We need 40,000 small bevel gears a year, two for each differential of a car's front axle. Each one sits between two side gears and shares the torque between them. It turns on its shaft only when the car is in a bend.

Measure from the point where the gears' axes meet. The side gears have 14 teeth, 25 degree flanks and a pitch cone of 54.5 degrees, at 90 degrees to this gear; their teeth lie 24.9 to 38.9 mm out. The shaft is 16.95 mm in diameter, with two oil flats, 15 mm apart, that face the side gears. Behind the gear a dished washer offers a hollow face of 39 mm radius, and the gear should have 0.1 mm of play there.

The teeth push the gear against its shaft with 18.2 kN lasting and 42 kN at peaks, and outward with 4.9 and 11.5 kN. Splash oil reaches 130 °C. Our forge can't bring teeth to finished size.

Ten teeth follow from the mating cones: 14 x tan 35.5° = 10. A straight bevel tooth with 25 degree flanks and a fully round root can be forged in one stroke, because it opens toward the die.

The blank is 16MnCr5, forged with its teeth and drilled. The flanks are finish-milled, since the forge leaves stock on them. Carburising then gives a hard skin, and bore and back are ground.

The back is part of a sphere of 38.9 mm radius, which leaves 0.1 mm to the washer. A spherical back lets the gear centre itself between its two mates. Near the bore it ends in a flat at 37.3 mm.

The 17 mm bore runs from 21.5 to 37.3 mm. Over that length, and the 15 mm between the shaft's flats, the lasting load gives 18,200 / (15 x 15.8) = 77 MPa, acceptable for hardened surfaces that slide slowly and seldom.

CAD program (FreeCAD, mm):

```python
"""Planet gear."""

from math import acos, asin, atan2, cos, degrees, pi, radians, sin, sqrt, tan
import FreeCAD as App
import Part
from FreeCAD import Vector

SIDE_TEETH, PLANET_TEETH, BEVEL_PRESSURE, BEVEL_PLAY, FACE_W = 14, 10, 25, 0.3, 14
SPHERE_R = 40
WASHER_T = 1
GEAR_PLAY = 0.1
SHAFT_D = 17
BACK_R = SPHERE_R - WASHER_T - GEAR_PLAY
PLANET_TOE = 21.5
PLANET_TIP = 42
PLANET_LOW = 32.3
PLANET_END = sqrt(BACK_R ** 2 - 11 ** 2)


def polar(r, angle):
    return r * cos(radians(angle)), r * sin(radians(angle))


def spline(points):
    curve = Part.BSplineCurve()
    curve.interpolate(points)
    return curve.toShape()


def bevel_gap(teeth, mates, low):
    """A gap of a straight bevel gear with spherical involute flanks and a fully round root, its apex at the origin."""
    pitch = atan2(teeth, mates)
    base = asin(sin(pitch) * cos(radians(BEVEL_PRESSURE)))
    involute = lambda cone: acos(cos(cone) / cos(base)) / sin(base) - acos(tan(base) / tan(cone))
    half = lambda cone: pi / 2 / teeth + BEVEL_PLAY / 4 / BACK_R / sin(pitch) + involute(cone) - involute(pitch)
    low = radians(low)
    cones = [low + (pitch + radians(9) - low) * (k / 5) ** 1.5 for k in range(6)]
    sections = []
    for z in (9, 37):
        left = [Vector(*polar(z * tan(cone), degrees(half(cone))), z) for cone in cones]
        right = [Vector(p.x, -p.y, z) for p in reversed(left)]
        flank = spline(right)
        # The root arc runs on tangent to the flanks
        tangent = flank.tangentAt(flank.LastParameter)
        turn = atan2(-tangent.x, tangent.y)
        root = Vector(left[0].x - left[0].y * tan(turn / 2), 0, z)
        sections.append(
            Part.Wire([
                spline(left),
                Part.LineSegment(left[-1], right[0]).toShape(),
                flank,
                Part.Arc(right[-1], root, left[0]).toShape(),
            ])
        )
    return Part.makeLoft(sections, True, True)


def bevel_blank(bore, toe, tip, back):
    """Bore, toe face, tip cone at the angle tip, and spherical back up to the flat end at the height back."""
    start, middle, end, *corners = [
        Vector(x, 0, z)
        for x, z in (
            polar(BACK_R, 90 - tip),
            polar(BACK_R, 60),
            on_back(back),
            (bore / 2, back),
            (bore / 2, toe),
            (toe * tan(radians(tip - 10)), toe),
            polar(BACK_R - FACE_W, 90 - tip),
        )
    ]
    profile = Part.Wire([
        Part.Arc(start, middle, end).toShape(),
        Part.makePolygon([end, *corners, start]),
    ])
    return Part.Face(profile).revolve(Vector(0, 0, 0), Vector(0, 0, 1), 360)


def on_back(z, r=BACK_R):
    """The point of the gears' spherical back at a height."""
    return sqrt(r ** 2 - z ** 2), z


gear = bevel_blank(SHAFT_D, PLANET_TOE, PLANET_TIP, PLANET_END)
# Turn the seam of the blank into a gap, so that it splits no tooth
gear = gear.rotated(Vector(0, 0, 0), Vector(0, 0, 1), 180 / PLANET_TEETH)
gap = bevel_gap(PLANET_TEETH, SIDE_TEETH, PLANET_LOW)
for k in range(PLANET_TEETH):
    gear = gear.cut(gap.rotated(Vector(0, 0, 0), Vector(0, 0, 1), (k + 0.5) * 360 / PLANET_TEETH))

result = gear
Part.show(result)
```
